At the end of a shuttle lane a rubber-like buffer sits on an upright stop plate. The plate is welded square to a cheek, which is bolted to the rail. This part braces the corner behind the plate.

- Datum: the inner corner between plate and cheek. The cheek runs 100 mm from it. The plate carries on past the buffer as a sensor target.
- Plate and cheek are 10 mm thick and 80 mm high.
- The buffer, 50 mm across, pushes on the plate's far side, 24 mm from the cheek's face and 10 below mid-height, with up to 19 kN when a loaded shuttle hits it. Its M10 stud screws into a tapped hole there, right through the plate.
- M10 bolt heads stand on the cheek 25 and 75 mm from the corner, 20 mm above and below mid-height. A socket must reach them.
- Used indoors; never taken apart.
- Yearly need: 600.

Without a brace, 19 kN × 24 mm = 456 N m would bend the 10 mm stop plate. Over its 80 mm height that is about 340 MPa, well past the yield of S235. A flat gusset at mid-height carries the moment in its own plane instead.

It is laser-cut from 10 mm S235, as thick as its neighbours, and welded in. It reaches 56 mm out along the plate, 7 past the buffer's edge, and 90 mm along the cheek. The clipped inner corner takes 10 mm of each. At the cheek the section is 10 × 80, so the same moment gives 456,000 / 10,667 = 43 MPa, far below yield.

The sloping edge removes metal that carries little. It stops 10 mm short of a point at both ends, so the welds don't end on a sharp tip. At 10 mm thick the gusset reaches 5 mm above and below mid-height, which leaves room for a socket on the bolts at 20.

The buffer's tapped hole lies 10 below mid-height and has a radius of 5, so its edge touches the gusset's underside. A weld there would run into the thread. On the underside, weld the gusset to the plate only from 36 mm off the cheek out to its end; the upper side has no hole. The buffer presses the plate onto the gusset, so this joint can spare the weld.

The inner corner is clipped by 10 × 10 mm to clear the weld between plate and cheek. A square corner would sit where that weld runs, and the gusset wouldn't seat against both.

The model, in FreeCAD:

```python
"""Stop gusset. The inner corner between plate and cheek is at x = 496, y = 10; the cheek runs along +y, the plate along -x, and z = 0 is mid-height."""

import FreeCAD as App
import Part
from FreeCAD import Vector

WEB_X = 506
STOP_T = 10
STOP_X = 440
CHEEK_L = 100
CLIP = 10  # clears the weld between plate and cheek

side = WEB_X - STOP_T
corners = [
    (STOP_X, STOP_T),
    (side - CLIP, STOP_T),
    (side, STOP_T + CLIP),
    (side, CHEEK_L),
    (side - 10, CHEEK_L),
    (STOP_X, STOP_T + 10),
]
points = [Vector(x, y, -STOP_T / 2) for x, y in corners]
outline = Part.Face(Part.makePolygon(points + points[:1]))
gusset = outline.extrude(Vector(0, 0, STOP_T))

result = gusset
Part.show(result)
```
